- A white field on the grey right side of an outdoor robot; it carries no load.
- Lies on a flat wall of formed ASA. Coordinates on that wall: x aft, z above ground, in mm.
- Below it is another white panel. Its upper edge runs from (164, 302) to (-65, 323), rounds a corner of 113 mm radius, and rises to (-175, 405). A narrow, even joint should show between the two.
- The wall is flat from x = -190 at z = 406 to x = 235 at z = 437.
- The deck's edge hangs above, at z = 448 in front and 465 behind.
- Sun, rain, frost and washing.
- 30 a year.

Since this piece only has to hold its colour and stay on, I take 2 mm white ASA sheet. It stands the sun like the wall behind it and grows with heat at the same rate, so the bond isn't sheared. At about 330 cm² it weighs 70 g.

Paint would need masking on a formed shell. A laser-cut sheet needs no tool, and its edge is the colour line.

The lower edge follows the neighbour 3 mm away, with a 110 mm radius inside the neighbour's 113, so the joint stays even round the bend. The other edges are straight and stop well inside the flat wall and below the deck. Corner radii of 3 and 8 mm leave no sharp tips to lift.

CAD program (CadQuery, mm):

```python
"""Upper panel. Its origin lies on the wall at the brief's x = 0, z = 300; here x runs forward, y up the wall and z out of it."""

import cadquery as cq

SIDE = ((0, 346, 300), (0.07, 1, -0.05))
PANEL_T = 2
UPPER_PANEL = [(-171, 406), (-64, 326), (165, 305), (214, 437)]  # x, z on the side facet
BADGE_AT = (21, 372)
PANEL_SCREW_AT = (95, 346)
UP = (0, 0, 1)


def on(facet, x, z):
    """The point of a facet at which x and z are given."""
    (x0, y0, z0), (nx, ny, nz) = facet
    return cq.Vector(x, y0 - (nx * (x - x0) + nz * (z - z0)) / ny, z)


def facet_plane(facet):
    """A sketch plane on a facet, with its y as near upright as can be."""
    origin, normal = facet
    return cq.Plane(origin, cq.Vector(UP).cross(cq.Vector(normal)), normal)


def panel_point(x, z):
    """The place on the panel's own plane of a point of the side facet."""
    p = facet_plane(SIDE).toLocalCoords(on(SIDE, x, z))
    return p.x, p.y


def rounded_panel(points, radii):
    """A polygonal panel with rounded corners; radii has one number for each corner."""
    body = cq.Workplane("XY").polyline(points).close().extrude(PANEL_T)
    for (x, y), r in zip(points, radii):
        corner = cq.selectors.NearestToPointSelector((x, y, PANEL_T / 2))
        body = body.edges("|Z").edges(corner).fillet(r)
    return body


vented = False  # True gives the left side's panel, with holes for an exhaust line and a screw; this one has none

panel = rounded_panel([panel_point(x, z) for x, z in UPPER_PANEL], [3, 110, 3, 8])
if vented:
    panel = panel.pushPoints([panel_point(*BADGE_AT)]).circle(3.1).cutThruAll()  # the exhaust line is sealed into it
    panel = panel.pushPoints([panel_point(*PANEL_SCREW_AT)]).circle(2.25).cutThruAll()

result = panel
```
